- A curled, tufted tail for a toy puppy. It rides on a rump that swings 13.6° each way about twice a second, and it should stand up by itself yet give when a child falls on it.
- Datum: the axis of a cross pin in the rump. Z up, X rearward.
- Socket: an upright round hole, 6.74 mm at Z 0 and slightly wider upward. It opens through the rump's skin at about Z 21, where the skin slopes down to the rear.
- Cross pin: 2 mm steel, 14 mm long, pushed in from the side under the socket's end. Below it 8 mm are free.
- Load: 70 N straight up, gripped just above the skin.
- Children may chew it. One in each toy, 100,000 a year.

The tail must bend under a falling child and still stand, so I mould it in a firm TPE, about Shore 85 A, with no stiff core.

A soft plug held by friction would stretch, grow thin and slip out at 70 N. So the stem runs down the whole socket and ends in an eye for the steel pin, which bears against the socket's end. Through the eye's middle the section is π/4 × 6.8² − 6.8 × 1.9 = 23 mm², so the pull gives 3 MPa. The eye carries on 5.5 mm below the pin, so that the pin does not tear out, and narrows at its tip to find the hole.

The stem is 6.8 mm across and so sits tight. A 9.6 mm foot, leaning with the skin, covers the opening. The curl and its tufts are flat, just under 8 mm thick, and the mould parts on their middle plane.

The part in FreeCAD (millimetres):

```python
"""Tail. Z is up and X rearward, but the origin is the toy's: the cross pin's axis lies at X 34, Z 50.7."""

import math
import FreeCAD as App
import Part
from FreeCAD import Vector

SEAM = 53  # height of the body's seam, the shoulders and the hips
RUMP = [(x, -w, w, low, high, 2.15, 2.3 if x < 10 else 2.5, SEAM) for x, w, low, high in (
    (-9, 9, 42, 70), (-5, 13.6, 36.3, 75.4), (-2, 16, 33.6, 76.9), (0.5, 17.4, 31.6, 77.7), (4, 18.6, 30.9, 78), (8, 18.6, 31, 77.7), (12, 18.8, 31.2, 77.2), (23, 21.8, 33, 76.2),
    (31, 20.8, 36, 73.8), (38, 15.8, 41.3, 68), (42, 8.5, 46.7, 61), (43.2, 4, 50, 56.5), (43.5, 1.5, 52, 54.3))]
TAIL = [(z, x0, x1, -w, w, 2.2, 2.2, 0) for z, x0, x1, w in (
    (72.5, 33.3, 36.3, 1.6), (75.5, 34.4, 40, 2.5), (78, 35.6, 46.3, 3.4), (82, 37.5, 50.3, 3.8), (87, 41.3, 53.4, 3.9), (93, 42.7, 54.6, 3.9), (99, 40, 53.3, 3.8),
    (104, 38.5, 50.5, 3.4), (107, 40, 46.5, 2))]
TUFTS = [(38.6, 101.6, 8.2, 6.7, 3.95, 40), (44.5, 106.2, 5.3, 3.4, 3, -50), (49.4, 100.9, 5.3, 3.4, 3, -60), (52.2, 92.3, 5.5, 3.2, 2.8, -105), (37.8, 106.8, 5.3, 2.9, 2.8, 20)]  # x, z, half sizes, angle
TAIL_X, TAIL_Z, TAIL_LEAN = 34, 71.6, 33  # its foot
TAIL_STEM, TAIL_PIN_Z, TAIL_EYE = 6.8, 50.7, 5.5  # the stem ends in an eye, and a steel pin through it lies under the end of its socket
SHAFT = 2
UPRIGHT = App.Placement(Vector(0, 0, 0), App.Rotation(Vector(1, 1, 1), -120))  # rows rise in Z, the draw is along Y


def spline_poles(points, start, end):
    """Poles of the cubic spline through points at parameters 0, 1, 2..., with these end tangents."""
    last = len(points) - 1
    poles = [points[0], points[0] + start * (1 / 3), *points[1:-1], points[-1] - end * (1 / 3), points[-1]]
    for _ in range(40):  # each sweep brings the inner poles closer to the solution
        for k in range(1, last):
            a, c = 3 if k == 1 else 2, 3 if k == last - 1 else 2
            poles[k + 1] = (points[k] * 12 - poles[k] * a - poles[k + 2] * c) * (1 / (12 - a - c))
    return poles


def section(x, y0, y1, z0, z1, above, below, mid, slope, side):
    """The outline across X at x. Both halves lean in from mid by slope, the draft; side keeps one of them."""
    y, half, edges = (y0 + y1) / 2, (y1 - y0) / 2, []
    for way, high, power in ((1, z1 - mid, above), (-1, z0 - mid, below)):
        if side == -way:
            edges.append(Part.makeLine(Vector(x, y0, mid), Vector(x, y1, mid)))
            continue
        lean = min(slope * abs(high), 0.6 * half)
        turns = [k * math.pi / 200 for k in range(201)]
        rise = [abs(math.sin(t)) ** (2 / power) if 0 < k < 200 else 0 for k, t in enumerate(turns)]
        fine = [(y + (half - lean * r) * math.copysign(abs(math.cos(t)) ** (2 / power), math.cos(t)), mid + high * r) for t, r in zip(turns, rise)]
        run = [0]
        for p, q in zip(fine, fine[1:]):
            run.append(run[-1] + math.dist(p, q))
        points = [Vector(x, *fine[0])]
        for k in range(1, 12):
            s = run[-1] * k / 12
            i = sum(d <= s for d in run) - 1
            t = (s - run[i]) / (run[i + 1] - run[i])
            points.append(Vector(x, *(a + (b - a) * t for a, b in zip(fine[i], fine[i + 1]))))
        points.append(Vector(x, *fine[-1]))
        size = run[-1] / 12 / math.hypot(lean, high)
        poles = spline_poles(points, Vector(0, -lean, high) * size, Vector(0, -lean, -high) * size)
        curve = Part.BSplineCurve()
        curve.buildFromPolesMultsKnots(poles[::way], [4] + [1] * 11 + [4], [float(k) for k in range(13)], False, 3)
        edges.append(curve.toShape())
    return Part.Wire(edges)


def even(rows, count):
    """Rows at even steps, on curves that pass through the given ones and never overshoot them."""
    steps = [math.hypot(b[0] - a[0], max(abs(v - u) for u, v in zip(a[1:5], b[1:5]))) for a, b in zip(rows, rows[1:])]
    rates = [[(v - u) / h for u, v in zip(a, b)] for a, b, h in zip(rows, rows[1:], steps)]
    slopes = [rates[0], *([2 * p * q / (p + q) if p * q > 0 else 0 for p, q in zip(a, b)] for a, b in zip(rates, rates[1:])), rates[-1]]
    out = []
    for i in range(count):
        s, k = i * sum(steps) / (count - 1), 0
        while k < len(steps) - 1 and s > steps[k]:
            s, k = s - steps[k], k + 1
        t, h = s / steps[k], steps[k]
        out.append([(1 + 2 * t) * (1 - t) ** 2 * a + t * (1 - t) ** 2 * h * p + t * t * (3 - 2 * t) * b + t * t * (t - 1) * h * q
                    for a, b, p, q in zip(rows[k], rows[k + 1], slopes[k], slopes[k + 1])])
    return out


def body(rows, side=0, at=App.Placement(), count=20, draft=1.5):
    """A smooth solid through rows. side 1 or -1: what lies above or below the widest line."""
    rows = even(rows, count)
    near = [(rows[max(k - 1, 0)], rows[min(k + 1, len(rows) - 1)]) for k in range(len(rows))]
    steep = [min(math.hypot(1, max(abs(b[1] - a[1]), abs(b[2] - a[2])) / (b[0] - a[0])), 4) for a, b in near]
    wires = [section(*r, math.tan(math.radians(draft)) * s, side).transformed(at.toMatrix()) for r, s in zip(rows, steep)]
    return Part.makeLoft(wires, True, False, False, 8)


def turned(profile, at):
    """A solid of revolution about Z from (radius, height) corners."""
    points = [Vector(r, 0, z) for r, z in profile]
    face = Part.Face(Part.makePolygon(points + points[:1]))
    return face.revolve(Vector(0, 0, 0), Vector(0, 0, 1), 360).transformed(at.toMatrix())


def egg(a, b, c):
    """Rows of an ellipsoid with these half sizes."""
    return [(-a * math.cos(t), -b * math.sin(t), b * math.sin(t), -c * math.sin(t), c * math.sin(t), 2, 2, 0) for t in (math.radians(d) for d in range(9, 172, 18))]


def make_tail():
    place, r = App.Placement(Vector(TAIL_X, 0, TAIL_Z), App.Rotation(Vector(0, 1, 0), TAIL_LEAN)), TAIL_STEM / 2
    foot = turned([(0, -2), (4.8, -2), (4.8, 0.6), (2.8, 1.8), (2.4, 4.6), (0, 4.6)], place)
    pin = Vector(TAIL_X, 0, TAIL_PIN_Z)
    length = 80 - TAIL_PIN_Z
    stem = Part.makeCone(r, r + length * math.tan(math.radians(0.6)), length, pin)
    stem = stem.cut(Part.makeBox(18, 18, 19.6, Vector(-9, -9, 0.4)).transformed(place.toMatrix()))
    eye = turned([(0, 0), (r, 0), (r - 0.05, 1.5 - TAIL_EYE), (r - 0.9, -TAIL_EYE), (0, -TAIL_EYE)], App.Placement(pin, App.Rotation()))

    tail = body(TAIL, at=UPRIGHT, count=16).fuse(foot)
    for x, z, a, b, c, angle in TUFTS:
        turn = App.Rotation(Vector(1, 0, 0), 90) * App.Rotation(Vector(0, 0, 1), angle)
        tail = tail.fuse(body(egg(a, b, c), at=App.Placement(Vector(x, 0, z), turn), count=10))
    tail = tail.cut(body(RUMP, side=1))
    tail = tail.fuse(stem).fuse(eye).removeSplitter()
    return tail.cut(Part.makeCylinder((SHAFT - 0.1) / 2, 10, Vector(TAIL_X, -5, TAIL_PIN_Z), Vector(0, 1, 0)))


result = make_tail()
Part.show(result)
```
